An operator's button console stands on the floor side of a router and needs an arm to hold it off the frame. The arm fixes under a steel tie that has four M10 threads on 60 × 60; take their centre as datum. The console's round foot, 120 across, has its centre at x 292, y −440 and is held by four M8 screws on a 96 circle, at 45°.

Between floor and tie there are 40 mm, and screw heads must not touch the floor. Expect a slap of 150 N on the stop button, about 1,010 above the arm; the arm should let it move by no more than 5 mm. The other side of the machine has the mirrored arrangement. 48 a year, in wood dust, within reach of hands and shoes.

A flat plate fits the 40 mm gap. At 20 thick, with 10 high M10 heads under it, 10 stay free over the floor. The slap makes 150 × 1.01 = 152 N m on an arm 528 long and 120 wide, which tilts by 0.0048 rad and moves the button 4.8 mm. A 10 mm plate would move eight times as far.

The outline is a slot shape, 120 wide with round ends, so it matches the console's foot and has no corners to catch a shoe. It is laser cut from S235. Four 11 mm holes take the screws into the tie, and four M8 threads take the console. All holes go through, and the M8 mouths are broken on both faces, so the same plate turned over serves the other side.

CAD program (build123d, mm):

```python
"""Console outrigger."""

import math
from build123d import *

def grid(xs, ys):
    return [(x, y) for x in xs for y in ys]


def both(v, about=0):
    return (about - v, about + v)


def ring(d, count, start=0):
    turns = [math.radians(start + 360 * k / count) for k in range(count)]
    return [(d / 2 * math.cos(a), d / 2 * math.sin(a)) for a in turns]


def around(centres, spots):
    return [(x + u, y + v) for x, y in centres for u, v in spots]


CLEAR = {3: 3.4, 5: 5.5, 6: 6.6, 8: 9, 10: 11, 12: 13.5, 16: 17.5, 20: 22}  # ISO 273, medium
EDGE_BREAK, CORNER_R = 0.5, 2  # on cut edges and corners that a hand meets
SOLE_T = 20
TIE_YS = (-2550, -1600, -650)
CONSOLE_X = 1312
CONSOLE_Y = -2990
CONSOLE_FOOT_D = 120
CONSOLE_BOLTS, OUTRIGGER_X, OUTRIGGER_BOLTS = ring(96, 4, 45), 1020, grid(both(30), both(30))
CUT = Mode.SUBTRACT


def circles(d, spots=((0, 0),), mode=CUT):
    with Locations(*spots):
        Circle(d / 2, mode=mode)


def break_edges(faces):
    chamfer(ShapeList(dict.fromkeys(edge for face in faces for edge in face.outer_wire().edges())), EDGE_BREAK)


def break_outline(plate):
    """Rounds the corners of a plate, and chamfers its outline on both faces."""
    rim = plate.faces().sort_by(Axis.Z)[0].outer_wire().order_edges()
    corners = [a @ 1 for a, b in zip(rim, rim[1:] + rim[:1]) if (a % 1).get_angle(b % 0) > 1]
    if corners:
        fillet([plate.edges().filter_by(Axis.Z).sort_by_distance(corner)[0] for corner in corners], CORNER_R)
    break_edges(plate.faces().filter_by(Plane.XY))


def break_mouths(plate, *diameters):
    chamfer([edge for edge in plate.edges() if edge.is_closed and round(2 * edge.radius, 1) in diameters], EDGE_BREAK)


reach = Vector(CONSOLE_X - OUTRIGGER_X, CONSOLE_Y - TIE_YS[0])
with BuildPart() as p:
    with BuildSketch():
        SlotCenterPoint(reach / 2, reach, CONSOLE_FOOT_D)
        circles(CLEAR[10], OUTRIGGER_BOLTS)
        circles(8, around([(reach.X, reach.Y)], CONSOLE_BOLTS))
    extrude(amount=SOLE_T)
    break_outline(p)
    break_mouths(p, 8)

result = p.part
```
